This plate carries a crawler's jetting head. Datum: the jets' spin axis; x across, y rearward.

- Union, above: 44 mm pilot, six M6 on an 82 mm circle from x.
- Shroud, below: 358 mm across; eight M5 on a 328 mm circle, 22.5 degrees off y.
- Six M6 post studs at radius 214, the first at −y; collars 18 mm.
- Vacuum elbow: 45 mm port at (0, −144), M5 at ±40, ±22 round it.
- Four lugs: M5 at x ±115 and ±143, y ±127.
- Vacuum switch: M10 x 1 at (−110, 20). Relief valves: G1 at (115, −32) and (115, 55).

Bleed in about 150 m³/h of air at 20 kPa suction. Provide a rear eye for a safety sling (1.8 kN), ending by y = 300. Tyres start at x = ±254. The jets push up with 520 N. Grit and salt water. 60 a year.

Everything in the head hangs on this plate, and most of its holes are threads. I mill it from 8 mm 6061-T6 and anodise it. Eight millimetres gives an M5 thread ten turns. Held all round at the shroud, it would see 12 MPa under 20 kPa; four lugs raise that.

The outline follows what it must reach. It covers the shroud, runs out to x = ±208 for the side posts and comes to a shallow point at the front for the first one. 

The air bleed is a plain 22 mm hole at (110, 12). At 20 kPa, air enters at about 180 m/s; as the stream fills 0.6 of the 380 mm², some 150 m³/h passes.

For the sling, a tongue 52 mm wide runs back to y = 282, with a 22 mm eye and 15 mm of metal round it. All holes are cut in one set-up, which keeps union, shroud and posts true to each other.

The model, in build123d:

```python
"""Head plate."""

from math import cos, pi, radians, sin, tan
from build123d import *

SIDES = (-1, 1)                                    # left, right
BODY_Y = 102
LUG_X = 129
PLATE_T = 8
LENGTH = 520
RING_D = 476
TONGUE_Y, TONGUE_R, TONGUE_HOLE = LENGTH - RING_D / 2, 26, 22          # eye for the safety sling
PLATE_HALF = [(0, -229), (70, -218, 60), (168, -218, 48), (168, -122, 9), (208, -122, 18), (208, 122, 18), (168, 122, 9), (168, 218, 48),
              (TONGUE_R, 218, 20), (TONGUE_R, TONGUE_Y, TONGUE_R - 1)]
POSTS, POST_R = 6, 214
POST_AT = [(POST_R * sin(2 * pi * k / POSTS), -POST_R * cos(2 * pi * k / POSTS)) for k in range(POSTS)]
POST_STUD = (6, 17)
POST_HOLE = POST_STUD[0] + 0.1
COLLAR_SCREWS = [(164 * sin(radians(22.5 + 45 * k)), 164 * cos(radians(22.5 + 45 * k))) for k in range(8)]
LUG_SCREWS = [(s * 14, 25) for s in SIDES]
ELBOW_Y = -144
ELBOW_BORE = 45
ELBOW_SCREWS = [(a * 40, b * 22) for a in SIDES for b in SIDES]
UNION_PILOT = 44
UNION_SCREWS = [(41 * cos(radians(a)), 41 * sin(radians(a))) for a in range(0, 360, 60)]
SWITCH_AT = (-110, 20)
SWITCH_THREAD = 10
BLEED_AT, BLEED_D = (110, 12), 22                                      # lets in the air that carries the water off
RELIEF_AT = [(115, -32), (115, 55)]
RELIEF_THREAD = (33.25, 2.309)
HIGH = (Align.CENTER, Align.CENTER, Align.MAX)


def outline(corners, plane=Plane.XY):
    """A sketch through corners (x, y) or (x, y, radius)."""
    with BuildSketch(plane) as sketch:
        points = [c[:2] for c in corners]
        area = sum(a[0] * b[1] - a[1] * b[0] for a, b in zip(points, points[1:] + points[:1]))
        Polygon(*(points if area > 0 else points[::-1]), align=None)
        for x, y, *radius in corners:
            if radius:
                fillet(sketch.vertices().sort_by_distance((x, y, 0))[0], radius[0])
    return sketch.sketch


def mirrored(half):
    """The whole of an outline that is symmetric about x = 0."""
    return half + [(-x, *rest) for x, *rest in half[::-1] if x]


def facing(at, way):
    """A place on a face whose outward normal is way."""
    return Plane(at, z_dir=way).location


def level(points, z, way=1):
    return [facing((x, y, z), (0, 0, way)) for x, y in points]


def holes(places, d, depth):
    with Locations(*places):
        Cylinder(d / 2, depth, align=HIGH, mode=Mode.SUBTRACT)


def lead_in(places, d, size=0.5, angle=90):
    with Locations(*places):
        Cone(d / 2 - size, d / 2 + size, 2 * size / tan(radians(angle / 2)), align=HIGH, mode=Mode.SUBTRACT)


def lug_holes():
    return [(a * LUG_X + x, b * (BODY_Y + y)) for a in SIDES for b in SIDES for x, y in LUG_SCREWS]


with BuildPart() as part:
    extrude(outline(mirrored(PLATE_HALF)), PLATE_T)
    for points, d in ((POST_AT, POST_HOLE), ([(0, 0)], UNION_PILOT + 0.1), (UNION_SCREWS, 6), ([(0, ELBOW_Y)], ELBOW_BORE), ([(x, ELBOW_Y + y) for x, y in ELBOW_SCREWS], 5),
                      (lug_holes(), 5), (COLLAR_SCREWS, 5), ([SWITCH_AT], SWITCH_THREAD), ([BLEED_AT], BLEED_D), (RELIEF_AT, RELIEF_THREAD[0]),
                      ([(0, TONGUE_Y - TONGUE_R)], TONGUE_HOLE)):
        holes(level(points, PLATE_T), d, PLATE_T)
    lead_in(level([(0, 0)], PLATE_T), UNION_PILOT + 0.1)

result = part.part
```
